Actuators and gas springs in a rehabilitation bed end in eyes that swing in forks. Design the pin that joins eye and fork.

- Fork: two ears, each 8 mm thick, inner faces 22 mm apart, outer faces 38 mm apart. Holes are 12.0 mm in some forks and 12.2 mm in others.
- Eye: 20 mm wide, bore 12 mm, centred between the ears.
- Load: up to 6,000 N across the pin, in either direction, while the eye swings slowly.
- It goes in from one side by hand, cannot work out in either direction, and comes out again for service.
- Dry indoor use.
- 120 a year.

Bending decides the material. With the load spread over the 20 mm eye and carried at the middle of each ear, the moment is 3,000 N × (15 - 5) mm = 30,000 N mm. A shank of 11.92 mm has a section modulus of 166 mm³, so the stress is 180 MPa. That is too near the yield of mild steel; hardened and tempered 42CrMo4 has ample reserve. Shear is only 27 MPa.

The 0.08 mm below nominal lets the pin enter a 12.0 mm hole by hand. A head 17 mm across and 3 mm thick stops it on one side. On the other, a groove 9 mm in diameter and 1.2 mm wide takes a standard 1.1 mm clip. It starts 38.4 mm from the head, 0.4 mm outside the fork, so it does not weaken the loaded length. The end is chamfered 0.8 mm to find the holes. All of it is turned from 18 mm bar.

The part in CadQuery (millimetres):

```python
"""Short pin."""

import cadquery as cq

PIN_D = 12
PIN_PLAY = 0.08
EAR_T = 8
EAR_U = 11
CLIP_D = 9
CLIP_GROOVE = 1.2
PIN_END = 4

grip = 2 * (EAR_U + EAR_T)

r, groove = (PIN_D - PIN_PLAY) / 2, grip + 0.4

result = (
    cq.Workplane("XZ")
    .polyline([
        (0, -3), (8, -3), (8.5, -2.5), (8.5, 0), (r, 0), (r, groove),
        (CLIP_D / 2, groove), (CLIP_D / 2, groove + CLIP_GROOVE), (r, groove + CLIP_GROOVE),
        (r, groove + PIN_END - 0.8), (r - 0.8, groove + PIN_END), (0, groove + PIN_END),
    ])
    .close()
    .revolve(360, (0, 0, 0), (0, 1, 0))
)
```
